A driverless carrier has an emergency stop at each of its four corners and a battery isolator on one side. If they stood on the surface, passing objects could strike them. This part sets them back.

- It sits in a 66.3 mm round hole, in 2 mm sheet at the corners and 3 mm sheet at the isolator. At the corners a 70 mm hole follows behind.
- Both units have a 22 mm neck, held by an M22 nut.
- Stop: its 42 mm head lies 14 to 27 mm in front of its mounting face. It may stand at most 21 mm proud of the sheet, and fingers must get round the whole head to twist it.
- Isolator: it is fitted from behind, and its key reaches 28 mm from the face it bears on. It may stand at most 15 mm proud.
- People hit the stop hard. 500 needed a year.

The isolator sets the depth. Its key reaches 28 mm and may show 15, so the back of the cup's floor must lie 13 mm behind the sheet. With a 3 mm floor the cup is 10 mm deep.

The stop then stands 17 mm proud, within its 21. The underside of its head is 4 mm in front of the sheet, level with the cup's 4 mm rim, so the whole head is free to grip. The 62 mm bore leaves 10 mm round it.

A 72 mm flange rests on the sheet. A blow on the button goes into the flange, and the glue only has to resist pulling and twisting. The 65.6 mm sleeve passes through the hole, and the floor has a 22.3 mm hole for the neck.

At 500 a year a drawing tool doesn't pay, so the cup is turned from S235 bar, its edges are chamfered by 0.5 mm, and it is powder-coated.

The coat sets the sleeve's size. At up to 0.1 mm thick it brings the hole, whose sheet is coated too, to 66.1 mm. A 66 mm sleeve would grow to 66.2 mm and jam. At 65.6 mm it grows to 65.8 mm, which leaves 0.3 mm of play for the glue.

A red stop has to be found at a glance, and in a dark red cup it would be lost. The four corner cups are therefore coated yellow, as ISO 13850 asks of a stop's background. The isolator is no emergency stop and mustn't look like one, so its cup is dark red. Of the 500 a year, 400 are yellow and 100 dark red.

CAD program (build123d, mm):

```python
"""Stop cup. Sets a corner stop or the isolator back into the sheet; a stop's whole head stands in front of the cup's rim, so that fingers can twist it free."""

from build123d import *

SKIN = 3
CUP_D = 66
SLEEVE_D = CUP_D - 0.4  # room for 0.1 mm of powder coat on both sleeve and hole
CUP_DEPTH = 10
CUP_RIM = 4
BUTTON_HOLE = 22.3  # IEC 60947-5-1 mounting hole


def outline(points, plane=Plane.XY, radius=0, grow=0):
    """A polygon with round corners, grown all round if asked."""
    with BuildSketch(plane) as shape:
        Polygon(*points, align=None)
        if radius:
            fillet(shape.vertices(), radius)
        if grow:
            offset(amount=grow)
    return shape.sketch


def contour(start, *steps, bore=False, edge=0.5):
    """A turned outline as (diameter, z), from steps of (diameter, z at which it ends), with every sharp edge chamfered."""
    way, points = (2 if bore else -2), []
    for k, (d, end) in enumerate(steps):
        sharp = [not 0 <= n < len(steps) or (steps[n][0] - d) * way > 4 * edge for n in (k - 1, k + 1)]
        points += [(d + way * edge, start), (d, start + edge)] if sharp[0] else [(d, start)]
        points += [(d, end - edge), (d + way * edge, end)] if sharp[1] else [(d, end)]
        start = end
    return points


def turned(outside, inside=None):
    """Half section of a round piece about z."""
    inside = inside or [(0, outside[0][1]), (0, outside[-1][1])]
    return outline([(d / 2, z) for d, z in [*outside, *inside[::-1]]], Plane.XZ)


CUP_OUTSIDE = contour(-CUP_DEPTH - SKIN, (SLEEVE_D, 0), (CUP_D + 6, CUP_RIM))
CUP_INSIDE = contour(-CUP_DEPTH - SKIN, (BUTTON_HOLE, -CUP_DEPTH), (CUP_D - 4, CUP_RIM), bore=True)

# Powder-coated yellow for the corner stops, dark red for the isolator
with BuildPart() as part:
    revolve(turned(CUP_OUTSIDE, CUP_INSIDE))

result = part.part
```
